- Carries the two bearings of a mower's steering pin in a moulded chassis of PP-GF30.
- Datum: the chassis's lower shoulder, z up along the pin.
- Bearings: two 6002, 15 × 32 × 9 mm, from z 0 to 9 and from z 24 to 33. Their outer rings must not creep.
- Chassis: bores 36.9 across from z 1 to 9, and 35.9 from z 24 to 33, open from below. Under the shoulder lies a recess 41 across.
- A steel plate with a 29 mm hole closes the top at z 33.
- Worst load: the mower's weight sideways on one tyre, which puts 1.16 kN on the lower bearing and 1.0 kN on the upper one, in opposite directions.
- Damp, 0 to 40 °C. It stays in for the mower's life. 4,000 a year.

A bearing pressed straight into glass-filled polypropylene would loosen as the plastic creeps, and moulded bores seldom line up well enough. A turned aluminium sleeve gives both outer rings firm seats, 31.98 mm across, on one axis. A shoulder 29 mm across and 15 long keeps them apart.

Outside there are two bands, knurled to bite into the plastic: 37 across below and 36 above. The upper band passes the lower bore of 36.9 freely, so it doesn't scrape that bore on its way in. Each band grips right behind its bearing, so the load goes straight out; at the lower one, 1,160 N on 37 × 7 mm is 4.5 MPa.

A flange, 40 across and 1.5 thick, meets the chassis's shoulder and sets the depth. The wall over the upper bearing is 2 mm. Both seats open outward with 0.4 mm lead-ins, so the bearings press in from the ends.

The part in FreeCAD (millimetres):

```python
"""Bearing sleeve. z is up and counts from the ground: the chassis's lower shoulder, the brief's z 0, lies at z 144 here. The knurls aren't drawn."""

import FreeCAD as App
import Part
from FreeCAD import Vector

BEARING_Z, BEARING = (144, 168), (15, 32, 9)  # 6002
KNURLS = (37, 36)
RING_SEAT = 31.98
PLATE_Z = 177
SLEEVE_FOOT, RING_SHOULDER = BEARING_Z[0] - 1.5, 29
BEARING_SLEEVE = [(KNURLS[1] / 2 - 0.5, PLATE_Z), (KNURLS[1] / 2, PLATE_Z - 1), (KNURLS[1] / 2, BEARING_Z[0] + 10), (KNURLS[0] / 2, BEARING_Z[0] + 8), (KNURLS[0] / 2, BEARING_Z[0]), (20, BEARING_Z[0]), (20, SLEEVE_FOOT)]
RING_SEATS = [[(RING_SEAT / 2 + 0.4, end), (RING_SEAT / 2, end + way * 0.4), (RING_SEAT / 2, stop)] for end, way, stop in ((PLATE_Z, -1, BEARING_Z[1]), (SLEEVE_FOOT, 1, BEARING_Z[0] + BEARING[2]))]

upper, lower = RING_SEATS
profile = [*BEARING_SLEEVE, *lower, (RING_SHOULDER / 2, lower[-1][1]), (RING_SHOULDER / 2, upper[-1][1]), *upper[::-1]]
points = [Vector(r, 0, z) for r, z in profile]
sleeve = Part.Face(Part.makePolygon(points + points[:1])).revolve(Vector(0, 0, 0), Vector(0, 0, 1), 360)

result = sleeve
Part.show(result)
```
